Where cables enter and leave the guard tubes in a robot's wrist, they need a mouth that doesn't chafe them. Each robot has four such mouths, all the same, so we need 40 pieces a year.

The tube is aluminium, bore 16 mm, with a 0.5 mm chamfer; its end is up to 20 mm across. As many as four sleeves, Ø4 each, pass through in a bundle. They twist by up to 170° either way and swing sideways over the rim as the joint turns. Nothing pulls the piece out of the tube. An encoder board stands 13 mm from the tube's axis, close to one mouth, so stay clear of it. Another mouth turns inside a 24 mm hole in a fixed plate, which the piece mustn't touch either.

Chafing is avoided by a smooth material and a rounded edge. PA12 gives the first, and printing from powder makes 40 a year without a mould. The pieces are tumbled afterwards, as the raw surface would be rough on the sleeves.

Four Ø4 sleeves lie in a circle of 9.7 mm. The bore is 13.5 mm, so they can shift and twist freely.

The shank is Ø15.8 and 8 mm long, with 0.1 mm all round for glue in the 16 mm tube. Printing from powder holds about ±0.3 mm, so a shank can come out at 16.1 mm; one that doesn't slip in is sanded down before it is glued. That leaves a wall of 1.15 mm, enough for a lining that the tube supports.

The head is Ø22 and 3 mm thick. It covers the tube's end and, reaching 11 mm from the axis, stays 2 mm clear of the board and 1 mm clear of the plate's hole. Its inner edge is rounded with the full 3 mm, so a cable that swings sideways bends over a curve.

The sleeves can also rub on the bore's other edge, at the shank's inner end, as they twist, and a sharp corner there would chafe them. It is rounded with 0.5 mm, which leaves 0.65 mm of the wall at the tip.

The part in CadQuery (millimetres):

```python
"""Guard bush."""

import cadquery as cq

GUARD_BORE = 16
BUSH_D, BUSH_HEAD, BUSH_L, BUSH_BORE, BUSH_PLAY, BUSH_ROUND = 22, 3, 8, 13.5, 0.2, 0.5

r, shank = BUSH_BORE / 2, (GUARD_BORE - BUSH_PLAY) / 2
bush = (
    cq.Workplane("XZ")
    .polyline([(r, -BUSH_L), (shank, -BUSH_L), (shank, 0), (BUSH_D / 2, 0), (BUSH_D / 2, BUSH_HEAD), (r, BUSH_HEAD)])
    .close()
    .revolve(360, (0, 0, 0), (0, 1, 0))
)
bush = bush.faces(">Z").edges(cq.selectors.RadiusNthSelector(0)).fillet(BUSH_HEAD)
bush = bush.faces("<Z").edges(cq.selectors.RadiusNthSelector(0)).fillet(BUSH_ROUND)  # the sleeves rub here too

result = bush
```
